A steered wheel on our rover must not hang on its servo's output. Design the piece that carries it instead.

Datum: the seat of the servo's ears, on the output axis, z down toward the wheel. The ears are 2.5 mm thick. The gear cover, 40.4 × 20 mm, reaches z = 10, its middle 10.1 mm off the axis. A 13 mm collar round the output reaches 11.6. Four 3.5 mm screws on 49.5 × 10 mm hold the servo in a box, whose side walls, 20.5 mm apart, reach z = 5.

The wheel's arm turns ±60° on two bearings of 15 mm bore. It begins at z = 13 and is 12 mm thick. A rotating extension, 8.6 mm across, passes down the axis.

The wheel pushes up with 32 N. When it stalls, 27 N acts sideways at the ground, 152 mm below the arm's top. Twenty a year, outdoors.

Only 3 mm lies between gear cover and arm, and a floor in that gap must carry 27 × 0.152 = 4.1 N m. Printed plastic is too weak there, so the block is milled from 6061-T6. The pin is turned in one piece with it.

The block is a cap over the gear cover. Its floor is 1.8 mm thick and stays 1 mm clear of the arm. A 13.2 mm recess fits the collar and so centres the pin on the output. The ears are 6 mm thick and share the servo's four screws.

The pin is 14.98 mm, so that the bearings slide on by hand, with a 10 mm bore for the extension. Its modulus is 264 mm³, which gives 16 MPa. The thin floor is the weak spot, at an estimated 100 MPa, still to be tested. A 17.6 mm shoulder takes the wheel's weight on the inner ring. A groove 14.3 mm in diameter takes a circlip, which keeps a lifted wheel on.

The part in CadQuery (millimetres):

```python
"""Kingpin block. A cap over the servo's gear cover, on the servo's four screws. Its hollow kingpin carries the knuckle"""

import cadquery as cq

LEAD_IN = 0.5
WHEEL_R = 63
LUG_H = 3
AXLE_Z = WHEEL_R + LUG_H
SERVO_L = 40.4
SERVO_W = 20
SERVO_UP = 10
SERVO_MID = -10.1
SERVO_EAR_T = 2.5
SERVO_HOLES = [(SERVO_MID + x, y) for x in (-24.75, 24.75) for y in (-5, 5)]
SERVO_SEAT_Z = 165
BOX_Z0 = 160
KNUCKLE_TOP = 152 - AXLE_Z
KNUCKLE_T = 12
F6802 = (15, 24, 5)
CIRCLIP_T, CIRCLIP_GROOVE, CIRCLIP_SLOT, CIRCLIP_EDGE, KINGPIN_PLAY = 1, 14.3, 1.1, 1.1, 0.3  # DIN 471, 15 x 1
KINGPIN_D, KINGPIN_SHOULDER, KINGPIN_BORE = F6802[0] - 0.02, 17.6, 10  # the bearings slide on by hand
KINGPIN_ROOT = SERVO_SEAT_Z - AXLE_Z - KNUCKLE_TOP
CIRCLIP_FACE = KINGPIN_ROOT + KNUCKLE_T + KINGPIN_PLAY + CIRCLIP_T
KINGPIN_END = CIRCLIP_FACE + CIRCLIP_EDGE
BLOCK_W, BLOCK_RIM, BLOCK_EAR, BLOCK_FLOOR, BLOCK_UNDER, BLOCK_HOLE = 25, SERVO_SEAT_Z - BOX_Z0 + 0.4, 8.5, SERVO_UP + 0.2, KINGPIN_ROOT - 1, 3.9
BLOCK_L, BLOCK_TUB_L, BLOCK_POCKET, BLOCK_CORNER = 56, 42.5, (SERVO_L + 0.5, SERVO_W + 0.5), 1.8
BLOCK_PILOT = (13.2, 11.8)  # it centres the kingpin on the collar round the servo's output


def block(length, width, lo, hi):
    """A block centred on the servo, from lo to hi along z."""
    return cq.Workplane("XY", origin=(SERVO_MID, 0, lo)).rect(length, width).extrude(hi - lo)


def turned(profile):
    """Revolves corners (radius, z) about z."""
    return cq.Workplane("XZ").polyline(profile).close().revolve(360, (0, 0), (0, 1))


r, groove, groove_z = KINGPIN_D / 2, CIRCLIP_GROOVE / 2, CIRCLIP_FACE - CIRCLIP_SLOT
pin = turned([(0, BLOCK_UNDER), (KINGPIN_SHOULDER / 2, BLOCK_UNDER), (KINGPIN_SHOULDER / 2, KINGPIN_ROOT), (r, KINGPIN_ROOT),
              (r, groove_z), (groove, groove_z), (groove, CIRCLIP_FACE), (r, CIRCLIP_FACE), (r, KINGPIN_END - LEAD_IN), (r - LEAD_IN, KINGPIN_END), (0, KINGPIN_END)])
pocket = block(*BLOCK_POCKET, BLOCK_RIM, BLOCK_FLOOR).edges("|Z").fillet(BLOCK_CORNER)
pilot_r, pilot_floor = BLOCK_PILOT[0] / 2, BLOCK_PILOT[1]
pilot = turned([(0, BLOCK_FLOOR), (pilot_r + LEAD_IN, BLOCK_FLOOR), (pilot_r, BLOCK_FLOOR + LEAD_IN), (pilot_r, pilot_floor), (0, pilot_floor)])
bore = cq.Workplane("XY", origin=(0, 0, BLOCK_FLOOR)).circle(KINGPIN_BORE / 2).extrude(KINGPIN_END - BLOCK_FLOOR)
screws = cq.Workplane("XY", origin=(0, 0, SERVO_EAR_T)).pushPoints(SERVO_HOLES).circle(BLOCK_HOLE / 2).extrude(BLOCK_EAR - SERVO_EAR_T)

kingpin = (
    block(BLOCK_L, SERVO_W, SERVO_EAR_T, BLOCK_RIM)
    .cut(block(BLOCK_POCKET[0], SERVO_W, SERVO_EAR_T, BLOCK_RIM))
    .union(block(BLOCK_L, BLOCK_W, BLOCK_RIM, BLOCK_EAR))
    .union(block(BLOCK_TUB_L, BLOCK_W, BLOCK_EAR, BLOCK_UNDER))
    .union(pin)
    .cut(pocket)
    .cut(pilot)
    .cut(bore)
    .cut(screws)
)

result = kingpin
```
